- Lower part of a flat water tank for a mopping robot. With its lid on it must hold 130 ml, lift out by hand and stay airtight at 6 mbar.
- Datum: robot's centre at floor level; x rearward, z up.
- Bay: x −25 to 84, y ±86; front corners cut by 10 × 14 mm, rear ones by 38 × 32 mm. Its floor is at z 13, the dust bin above at z 27.2.
- Obstacles: ribs and bosses as far back as x −14.6 for |y| under 35; screw bosses to x −2.7 for |y| from 37 to 45; ribs from x 79 at y ±44.
- Lid: underside at z 25.4, edge flush with the tank. Two finger wells, 25 × 17 mm, hang to z 17.4 at x 30, y ±10.
- Two felt wicks, 4 × 10 mm, at x 5.5, y ±63, end at z 8 on the mop's cloth. The bay's floor, 3 mm thick, has 7.1 mm holes for them.
- 100,000 a year.

Height is scarce, so the tank takes nearly the whole bay. It is an open tray in ABS, which moulds without slides and lets the lid be welded on for an airtight joint. The 1.6 mm walls end in a flat rim for that weld.

The outline keeps 0.6 mm from the bay's walls, but steps back at the front round the obstacles and ends at x 78, 6 mm short of the rear wall, to clear the ribs there. Inside, about 14,150 mm² × 11 mm gives 156 ml. The lid's finger wells and small parts take some 8 ml, which leaves about 148 ml. The walls draft by 1°, which also helps the tank drop into place.

Each wick sits in a conical nozzle that passes through the bay's floor and ends 0.5 mm below it, so water comes out under the robot and not inside it. The cone finds the 7.1 mm hole by itself. Its 3.4 mm bore squeezes the 4 mm felt, which holds the wick.

The model, in CadQuery:

```python
"""Water tank."""

import cadquery as cq

PAN_WALL = 3
BELLY = 10
FLOOR = BELLY + PAN_WALL
SIDES = (-1, 1)
WICK_AT = (5.5, 63)
BIN_X = (-25, 84)
BIN_HALF = 86
BIN_LOW = 27.2
BIN_FRONT_CORNER, BIN_REAR_CORNER = (10, 14), (38, 32)
TANK_CORNERS, TANK_REAR, TANK_PLAY = [(-13, 35), (-1, 35), (-1, 47)], 78, 0.6  # its front steps round the ribs and screw bosses
TANK_TOP, TANK_WALL, TANK_FLOOR = BIN_LOW - 0.4, 1.6, 1.4
WICK_D = 4
NOZZLE_D = (6.4, 5.2)
NOZZLE_PROUD = 0.5

TANK_SEAM = TANK_TOP - TANK_FLOOR


def symmetric(*corners, r):
    """A rounded polygon at the seam, from its corners on the +y side."""
    points = [(x, y, TANK_SEAM) for x, y in corners]
    points += [(x, -y, TANK_SEAM) for x, y in reversed(corners)]
    wire = cq.Wire.makePolygon(points, close=True)
    return wire.fillet2D(r, wire.Vertices())


def prism(outline, by, z1, taper=1):
    """An outline at the seam, grown, then extruded down to z1 so that it shrinks on the way."""
    sketch = cq.Workplane("XY", origin=(0, 0, TANK_SEAM)).add(outline).toPending()
    if by:
        sketch = sketch.offset2D(by, "intersection")
    return sketch.extrude(z1 - TANK_SEAM, taper=taper)


def bin_outline():
    (x0, x1), (fx, fy), (rx, ry) = BIN_X, BIN_FRONT_CORNER, BIN_REAR_CORNER
    return symmetric((x0, BIN_HALF - fy), (x0 + fx, BIN_HALF), (x1 - rx, BIN_HALF), (x1, BIN_HALF - ry), r=8)


def room_outline():
    return symmetric(
        *TANK_CORNERS,
        (BIN_X[0] - 5, TANK_CORNERS[-1][1]),
        (BIN_X[0] - 5, BIN_HALF + 5),
        (TANK_REAR, BIN_HALF + 5),
        r=4,
    )


def tank(z1, by=0):
    """The room left for the tank inside the bin, from the seam down to z1."""
    return prism(bin_outline(), by - TANK_PLAY, z1).intersect(prism(room_outline(), by, z1))


wicks = [(WICK_AT[0], side * WICK_AT[1]) for side in SIDES]
root, tip = NOZZLE_D

nozzle = (
    cq.Workplane("XZ")
    .polyline([(0, FLOOR), (root / 2, FLOOR), (tip / 2, BELLY - NOZZLE_PROUD), (0, BELLY - NOZZLE_PROUD)])
    .close()
    .revolve(360, (0, 0), (0, 1))
)

part = tank(FLOOR).cut(tank(FLOOR + TANK_FLOOR, -TANK_WALL))
for x, y in wicks:
    part = part.union(nozzle.translate((x, y, 0)))

# Short holes, on straight core pins.
pins = (
    cq.Workplane("XY", origin=(0, 0, BELLY - NOZZLE_PROUD))
    .pushPoints(wicks)
    .circle((WICK_D - 0.6) / 2)
    .extrude(FLOOR + TANK_FLOOR - BELLY + NOZZLE_PROUD)
)

result = part.cut(pins)
```
